The lid of a pool robot swings on this part, lifts off it at 50° and stops against it at 100°. Measured from the hinge axis (x across from the middle, y to the rear, z up), the lid's two cheeks fill x = ±58.0 to ±60.9, each with a 6.3 mm bore and a 4.4 mm slot that runs straight down from it when shut; the cheek edge that meets the stop then runs from y 5.5, z −6 to y −9, z −13.5. The shell offers four bosses for 4.2 mm screws at x ±71, y 7.5 and 27.5, with faces at z −27, and the inside of its front wall is about 18 mm ahead of the axis at that depth; a rib on the lid ends at y 25.5 to 27.9, z −11.5, and dirty water mustn't pass below it. Basket springs push up on the shut lid with 13 N at each side, in chlorinated water, and 60,000 are needed a year.

The lid has to turn wet, without grease, and come off at one angle only. I mould the bracket in acetal, with both hinge pins in one piece with it.

Each pin is 6 mm round with two flats 4 mm apart, which line up with the lid's slot at 50°. At 0° and at 100° the pin still shows its full 6 mm to the 4.4 mm slot, so the lid is held at both ends of its swing. The stops are short ledges beside the pins, set where the cheek's edge arrives at 100°.

Pins and stops stand on cheeks over a 3 mm floor; the cheeks are 3.25 mm thick at the foot and 2.6 mm at the pins. Two lifters in the mould, one at each side, shape the undersides of pins and stops from inside the trough. As the bracket is pushed out they draw back 5.5 mm toward the middle, which clears the pins' 4.7 mm. Cores from below would save the lifters, but they would jam on the cheeks' inner faces, which lean about 0.3 mm the wrong way for them, and would leave four windows in the floor. A 2.8 mm wall across the back ends 0.3 mm under the lid's rib and keeps dirty water from passing over it; its front has 25 flutes. The floor ahead of this wall is closed too: such windows would open over 120 mm² straight through it to dirty water, and would take 120,000 cover plates a year. Ears on both sides take the four screws from below.

The model, in FreeCAD:

```python
"""Hinge bracket. The dark trough behind the lid's lip, with the hinge pins and the stops.

X runs across from the middle, Y to the rear, Z up; the hinge axis lies at y = -141.5, z = 240.
"""

import math

import FreeCAD as App
import Part
from FreeCAD import Vector

WALL = 2.5
SHELL_WALL = 3.2
DRAFT = 0.6
CLEAR = 2.25


def polar(centre, r, angle):
    return (centre[0] + r * math.cos(math.radians(angle)), centre[1] + r * math.sin(math.radians(angle)))


SHELL = [
    ((0, -175), (0, -150), 1.5),
    ((50, -173), (42, -148.5), 1.5),
    ((95, -168), (78, -143.5), 1.5),
    ((126, -158), (102, -133), 1.5),
    ((146, -135), (119, -114), 1.5),
    ((155.5, -95), (130, -82), 1.5),
    ((158.5, -30), (137, -24), 2),
    ((158.5, 50), (138, 46), 3),
    ((157.4, 125), (137, 108), 4),
    ((155, 182), (130, 154), 6),
    ((128, 207), (107, 180), 5.5),
    ((65, 215), (56, 191), 4),
    ((0, 218), (0, 194), 4),
]
FOOT_PLAN, TOP_PLAN, BELLY = zip(*SHELL)
FOOT = (131, -0.235)  # height at y = 0 and slope of the joint between tub and shell
TOP = (234.5, -0.075)  # the same for the shell's rim
NOTCH_X = 62.3
HINGE, HINGE_R, HINGE_FLAT, LID_OPEN, LID_OFF = (-141.5, 240), 3, 2, 100, 50
CHEEK = [(5.5, -6), (-9, -13.5)]  # the lid's edge that meets the stop, from the hinge
BRACKET_SCREWS, BRACKET_Z, BAFFLE_Y = [(71, -114), (71, -134)], 213, -116
BRACKET_X, BRACKET_LOW, BRACKET_WALL, HINGE_PIN_X = NOTCH_X - 0.7, BRACKET_Z - 3, 228.2, 57
FLUTES, FLUTE_PITCH, FLUTE_Z = 25, 4, 216.5  # in the wall behind the lid's lip
INF = 400


def polygon(points):
    return Part.makePolygon([*points, points[0]])


def rectangle(x0, x1, y0, y1):
    return [(x0, y0), (x1, y0), (x1, y1), (x0, y1)]


def block(x0, x1, y0, y1, z0, z1, draft):
    """A block that has its size at z0 and narrows by the draft up to z1."""
    d = (z1 - z0) * math.tan(math.radians(draft))
    # A wedge narrows along Y, so it is drawn lying down and then stood up
    wedge = Part.makeWedge(x0, z0, -y1, -y1 + d, x0 + d, x1, z1, -y0, -y0 - d, x1 - d)
    return wedge.rotated(Vector(0, 0, 0), Vector(1, 0, 0), 90)


def across(profile, x0=-INF, x1=INF):
    """A profile of (y, z) points, extruded from x0 to x1."""
    return Part.Face(polygon([Vector(x0, y, z) for y, z in profile])).extrude(Vector(x1 - x0, 0, 0))


def both(*solids):
    return [s for solid in solids for s in (solid, solid.mirror(Vector(0, 0, 0), Vector(1, 0, 0)))]


def foot_z(y):
    return FOOT[0] + FOOT[1] * y


def top_z(y):
    return TOP[0] + TOP[1] * y


def above(height, lift=0):
    return across([(-INF, height(-INF) + lift), (INF, height(INF) + lift), (INF, INF), (-INF, INF)])


def grown(plan, by):
    """The half plan moved outward, by one size for each point."""
    line = [Vector(p[0], p[1], 0) for p in ((-plan[1][0], plan[1][1]), *plan, (-plan[-2][0], plan[-2][1]))]
    moved = []
    for a, p, b, d in zip(line, line[1:], line[2:], by):
        t = (p - a) * (1 / (p - a).Length ** 2) + (b - p) * (1 / (b - p).Length ** 2)
        t.normalize()
        moved.append((p.x + d * t.y, p.y - d * t.x))
    return moved


def blend(a, b, f):
    return [(p[0] + f * (q[0] - p[0]), p[1] + f * (q[1] - p[1])) for p, q in zip(a, b)]


def spline(points, knots, start, end):
    """The smooth cubic through the points at the given knots, with the exact end derivatives."""
    steps = [b - a for a, b in zip(knots, knots[1:])]
    slopes = [start, *[Vector(0, 0, 0) for _ in points[2:]], end]
    # Relax the inner derivatives until the curvature is continuous
    for _ in range(80):
        for i in range(1, len(points) - 1):
            g, h = 1 / steps[i - 1], 1 / steps[i]
            pull = (points[i] - points[i - 1]) * (3 * g * g) + (points[i + 1] - points[i]) * (3 * h * h)
            slopes[i] = (pull - slopes[i - 1] * g - slopes[i + 1] * h) * (1 / (2 * (g + h)))
    poles = [points[0]]
    for i, h in enumerate(steps):
        poles += [points[i] + slopes[i] * (h / 3), points[i + 1] - slopes[i + 1] * (h / 3)]
    poles.append(points[-1])
    curve = Part.BSplineCurve()
    curve.buildFromPolesMultsKnots(poles, [4, *[2] * (len(knots) - 2), 4], knots, False, 3)
    return curve.toShape()


def ring(plan, height):
    """The closed curve through a half plan and its mirror."""
    run = [0.0]
    for a, b in zip(FOOT_PLAN, FOOT_PLAN[1:]):
        run.append(run[-1] + math.dist(a, b))
    start = Vector(plan[1][0] / run[1], 0, 0)
    end = Vector(-plan[-2][0] / (run[-1] - run[-2]), 0, 0)
    half = spline([Vector(x, y, height(y)) for x, y in plan], run, start, end)
    return Part.Wire(both(half))


def shell_body(depth=0):
    """The shell's outside, or the surface that lies depth inside it."""
    sections = []
    for t in (0, 0.5, 1):
        plan = grown(blend(FOOT_PLAN, TOP_PLAN, t), [4 * b * t * (1 - t) - 1.04 * depth for b in BELLY])
        sections.append(ring(plan, lambda y: foot_z(y) + t * (top_z(y) - foot_z(y))))
    return Part.makeLoft(sections, True, False, False, 8)


def stop_face():
    """Where the lid's cheek comes to rest when it is wide open: the upper and the lower end."""
    turn = App.Rotation(Vector(0, 0, 1), LID_OPEN)
    a, b = (Vector(HINGE[0], HINGE[1], 0) + turn.multVec(Vector(p[0], p[1], 0)) for p in CHEEK)
    ends = [a + (b - a) * f for f in (0.45, 0.95)]
    return [(p.x, p.y) for p in ends]


x, low, back = BRACKET_X, BRACKET_LOW, BAFFLE_Y + 2.8
half = [(x + 3, -170), (x + 3, -141), (77, -141), (77, -108), (x + 3, -108), (x + 3, back)]
outline = [*half, *[(-u, v) for u, v in reversed(half)]]
floor = Part.Face(polygon([Vector(u, v, low) for u, v in outline])).extrude(Vector(0, 0, BRACKET_Z - low))
for radius, corners in ((2, [(x + 3, -108)]), (5, [(77, -141), (77, -108)])):
    edges = [
        e
        for e in floor.Edges
        if e.BoundBox.ZLength > 1
        and any(math.dist((abs(e.CenterOfMass.x), e.CenterOfMass.y), c) < 0.01 for c in corners)
    ]
    floor = floor.makeFillet(radius, edges)

bracket = floor.fuse(block(-x - 2, x + 2, BAFFLE_Y, back, low, BRACKET_WALL, DRAFT))

flute_top = BRACKET_WALL + 1
d = (flute_top - FLUTE_Z) * math.tan(math.radians(DRAFT))
mouth = [Vector(u, v, flute_top) for u, v in rectangle(-1.1, 1.1, BAFFLE_Y - 1, BAFFLE_Y + 1.2)]
end = [Vector(u, v, FLUTE_Z) for u, v in rectangle(-1.1 + d, 1.1 - d, BAFFLE_Y - 1 + d, BAFFLE_Y + 1.2 - d)]
flute = Part.makeLoft([polygon(mouth), polygon(end)], True)
flutes = [FLUTE_PITCH * (k - (FLUTES - 1) / 2) for k in range(FLUTES)]
bracket = bracket.cut([flute.translated(Vector(u, 0, 0)) for u in flutes])

# Cheeks, pins, stops and screw holes. Lifters in the mould reach under pins and stops, so the floor needs no windows
cheek = block(x - 0.25, x + 3, -170, back, low, 250, DRAFT).cut(above(top_z, -WALL - 0.2))
bracket = bracket.fuse(both(cheek))
bracket = bracket.common(shell_body(SHELL_WALL + 0.3))
flats = [polar(polar(HINGE, u, LID_OFF), v, LID_OFF + 90) for u, v in rectangle(-HINGE_FLAT, HINGE_FLAT, -5, 5)]
pin = Part.makeCylinder(HINGE_R, x + 1 - HINGE_PIN_X, Vector(HINGE_PIN_X, *HINGE), Vector(1, 0, 0))
pin = pin.common(across(flats))
(y0, z0), (y1, z1) = stop_face()
stop = across([(y0, z0), (y1, z1), (y1 + 2.5, z1), (y1 + 2.4, z0)], HINGE_PIN_X, x + 1)
bracket = bracket.fuse(both(pin, stop))
holes = [Part.makeCylinder(CLEAR, BRACKET_Z - low + 2, Vector(u, v, low - 1)) for u, v in BRACKET_SCREWS]
bracket = bracket.cut(both(*holes))

result = bracket.removeSplitter()
Part.show(result)
```
